- Guides two battery trays that roll out of a cart, one to each side. Two such rails carry them, one at each end of the trays.
- Datum: the cart's centre line.
- Each tray puts 190 kg on this rail through two rollers, 52.5 mm in diameter and 17 mm wide, 300 mm apart. The tray's centre of mass is 360 mm outside the outer roller, so the inner roller pushes up.
- Fully out, the outer roller stands at 1049 mm. The tray must stop there, yet come right out when it is exchanged.
- Supports at ±430 and ±1012 mm, above the rail.
- Side covers at ±1120 mm.
- Indoors, near lead-acid cells. 120 a year.

Because one roller bears down and the other up, the rail has to hold them from both sides. A channel does this: 65 × 30 × 6 mm leaves 53 mm inside, 0.5 mm over the rollers.

The outer roller carries 1.86 kN × 660/300 = 4.1 kN and the inner one 2.2 kN. As a beam the channel is lightly loaded: as the tray rolls out, 4.1 kN midway between supports 582 mm apart makes about 50 MPa. The 6 mm flange also bends locally under the roller, so I take S355.

One length of 2200 mm serves both trays and ends 20 mm inside the covers. An 11 mm hole goes through both flanges 20 mm from each end. An M10 bolt there meets the roller when the tray is fully out, and is taken out to free the tray. The work is one saw length and two drilled positions.

The part in FreeCAD (millimetres):

```python
"""Battery rail. A channel across the whole cart, for the rollers of both trays; its back is y = 0, and x is upright. It runs along z from one end, so the cart's centre line is at z = 1100. A bolt through each end stops the tray."""

import FreeCAD as App
import Part
from FreeCAD import Vector

RAIL_H = 65
RAIL_W = 30
RAIL_T = 6
RAIL_L = 2200
OUT_STOP_X, OUT_STOP_OFF = 1080, 18  # the tray rolls out 709, which brings every cell clear of the deck
CLEARANCE = {3: 3.4, 4: 4.5, 5: 5.5, 6: 6.6, 8: 9, 10: 11, 12: 13.5, 16: 17.5, 20: 22}
SIDES = (-1, 1)
OUT_STOP_HOLES = [RAIL_L / 2 + s * OUT_STOP_X for s in SIDES]

part = Part.makeBox(RAIL_H, RAIL_W, RAIL_L, Vector(-RAIL_H / 2, 0, 0))
part = part.cut(Part.makeBox(RAIL_H - 2 * RAIL_T, RAIL_W, RAIL_L, Vector(-RAIL_H / 2 + RAIL_T, RAIL_T, 0)))
for z in OUT_STOP_HOLES:
    part = part.cut(Part.makeCylinder(CLEARANCE[10] / 2, RAIL_H, Vector(-RAIL_H / 2, OUT_STOP_OFF, z), Vector(1, 0, 0)))

result = part
Part.show(result)
```
